At the end of a reading lamp's arm, one small piece holds both the shade and the lamp socket. Depths are from the arm's end face; the arm is tube, 12.7 mm outside and 10.7 mm inside.

The shade's yoke has a hub 1.9 mm thick that is pressed up against that face. Its hole is 10.2 mm, with a 9 mm wide opening to one side. A hand ring, M10 × 1, 21 mm long, presses it up; the ring's first 1.5 mm is bored clear to 10.2 mm. The socket's cap, M10 × 1 and 7 mm deep, has its top at 26.4 mm.

With the ring three turns down, the shade must slide off sideways, past the wired socket; with the ring only a little loose it must not. Going back on, it should centre itself. Leads in a 4.1 mm bundle pass through. The hem may be pulled sideways with 10 N, 187 mm down. 3,000 a year.

The yoke's side opening passes 9 mm, so the stud needs one diameter that holds the hub and a smaller one that lets it go. Just under the tube the seat is 10 mm thick, down to 1.7 mm. Then a cone of about 30 degrees narrows it to an 8.6 mm waist, 2.5 mm long. The hub must drop about 2.5 mm before it can slide off, and three turns of the ring give 3 mm. As the ring lifts the hub again, the cone centres it; the recess in the ring clears the cone.

Below the waist, M10 × 1 thread runs to 33.4 mm, which fills the cap's 7 mm. The 6 mm bore leaves 1.3 mm of wall at the waist, where 1.87 N m from the hem gives about 39 MPa. S355 is ample.

It is turned in one chucking, then faced at its spigot. The 10.6 mm spigot starts 2 mm up inside the tube and is brazed there.

Both mouths of the bore are rounded to 0.5 mm, the upper one when the spigot is faced. Sharp corners there can cut the insulation of the live leads, which have no sleeve in the stud. The lower end keeps a flat 0.8 mm wide for the cap to seat on.

CAD program (OpenSCAD, mm):

```openscad
// Socket stud.

$fn = 96;

THREAD = 10;
RELIEF_D = 8.6;
STUD_CHAMFER = 0.7;
WIRE_WAY = 6;
MOUTH_R = 0.5;  // both mouths of the bore, so that they don't cut the leads
BRAZE_GAP = 0.1;
EDGE = 0.3;
TUBE_D = 12.7;
ARM_WALL = 1;
ARM_SPIGOT_L = 10;
YOKE_T = 1.9;
NECK_L = 16;
KNURL_L = 5;
RING_TRAVEL = 3.5;
STUD_SUNK = 2;
STUD_SEAT = 1.7;
STUD_WAIST = 2.5;
STUD_CONE = 1.2;
CAP_TAP_L = 7;
ARM_SPIGOT = TUBE_D - 2 * ARM_WALL - BRAZE_GAP;
SOCKET_AT = YOKE_T + NECK_L + KNURL_L + RING_TRAVEL;
SOCKET_STUD_L = SOCKET_AT + CAP_TAP_L;
WAIST_AT = STUD_SEAT + STUD_CONE;

top = STUD_SUNK + ARM_SPIGOT_L;

module nipple() {
    mouth_x = WIRE_WAY / 2 + MOUTH_R;

    rotate_extrude()
        polygon(concat(
            // the bore's upper end
            [for (a = [0 : 7.5 : 90])
                [mouth_x - MOUTH_R * cos(a), top - MOUTH_R + MOUTH_R * sin(a)]],
            [
                [ARM_SPIGOT / 2 - EDGE, top],
                [ARM_SPIGOT / 2, top - EDGE],
                [ARM_SPIGOT / 2, STUD_SUNK],
                [THREAD / 2, STUD_SUNK],
                [THREAD / 2, -STUD_SEAT],
                [RELIEF_D / 2, -WAIST_AT],
                [RELIEF_D / 2, -WAIST_AT - STUD_WAIST],
                [THREAD / 2, -WAIST_AT - STUD_WAIST],
                [THREAD / 2, -SOCKET_STUD_L + STUD_CHAMFER],
                [THREAD / 2 - STUD_CHAMFER, -SOCKET_STUD_L]
            ],
            // the bore's lower end
            [for (a = [90 : -7.5 : 0])
                [mouth_x - MOUTH_R * cos(a), -SOCKET_STUD_L + MOUTH_R - MOUTH_R * sin(a)]]
        ));
}

nipple();
```
